Five lights on a drone shine downward, each through a round-ended slot 7.2 × 3.2 mm in a plastic wall 1.1 mm thick, and each slot needs a clear window that can't fall out. In four of the places an LED board, 8 × 4 × 1 mm, is fixed on the window's inner face, and the space inside, beside the wires, is only 5.2 mm wide across the slot; outside, up to 1 mm may stand proud. The same window should serve all five places, which makes 500,000 a year, outdoors and within reach of fingers and grass.

A window that is touched and scraped should be tough as well as clear, so it is polycarbonate, moulded in a polished cavity.

The body is a slot shape of 7 × 3 mm, 0.1 mm a side smaller than the opening. It passes through the 1.1 mm wall and stands 0.6 mm proud, with its edge rounded at 1.2 mm so that grass slides off and the light spreads a little.

Inside, a flange of 9 × 5 mm, 1 mm thick, overlaps the slot by 0.9 mm all round. The window goes in from inside and can't drop out even if the glue lets go. The flange just fits the 5.2 mm of width, and its flat back carries the LED board. The mould is gated at the flange, so the mark stays out of sight.

The part in build123d (millimetres):

```python
"""Lens."""

from math import atan2, cos, radians, tan
from build123d import *

WALL = 1.1
DRAFT = 1.0
LENS = (7, 3)
LENS_DOME = 1.2


def slope(angle):
    return tan(radians(angle))


def rect(x0, x1, y0, y1, r=0):
    return [(x0, y0, r), (x1, y0, r), (x1, y1, r), (x0, y1, r)]


def around(x, y, w, h, r=0):
    return rect(x - w / 2, x + w / 2, y - h / 2, y + h / 2, r)


def outline(corners, z=0.0, inset=0.0):
    """A closed wire through corners (x, y, radius) at height z, moved inward by inset."""
    points = [Vector(c[0], c[1], z) for c in corners]
    sense = 1 if sum(a.cross(b).Z for a, b in zip(points, points[1:] + points[:1])) > 0 else -1
    ends = []
    for k, p in enumerate(points):
        a, b = (p - points[k - 1]).normalized(), (points[(k + 1) % len(points)] - p).normalized()
        turn = atan2(a.cross(b).Z, a.dot(b)) * sense
        p += Vector(0, 0, sense).cross(a + b) * (inset / (1 + a.dot(b)))
        r = max(corners[k][2] - (inset if turn > 0 else -inset), 0.2) if any(corners[k][2:]) else 0
        run = r * tan(abs(turn) / 2)
        ends.append((p - a * run, p + (b - a).normalized() * (r / cos(turn / 2) - r), p + b * run) if r else (p, None, p))
    edges = []
    for (start, middle, end), following in zip(ends, ends[1:] + ends[:1]):
        if middle is not None:
            edges.append(Edge.make_three_point_arc(start, middle, end))
        if (following[0] - end).length > 1e-5:
            edges.append(Edge.make_line(end, following[0]))
    return Wire(edges)


def drafted(corners, z0, z1, draft=DRAFT, inset=0.0, at=None):
    """A prism that narrows from z0 to z1; the outline holds at the height at (z0 if left out)."""
    rate = slope(draft) * (1 if z1 > z0 else -1)
    if not draft:
        return Solid.extrude(Face(outline(corners, z0, inset)), (0, 0, z1 - z0))
    return Solid.make_loft([outline(corners, z, inset + (z - (z0 if at is None else at)) * rate) for z in (z0, z1)], ruled=True)


def pad(*sizes, **more):
    add(drafted(*sizes, **more))


with BuildPart() as lens:
    with BuildSketch():
        SlotOverall(*LENS)
    extrude(amount=-WALL - LENS_DOME / 2)
    fillet(lens.edges().group_by(Axis.Z)[0], LENS_DOME)
    pad(around(0, 0, LENS[0] + 2, LENS[1] + 2, 1), 0, 1, 0)

result = lens.part
```
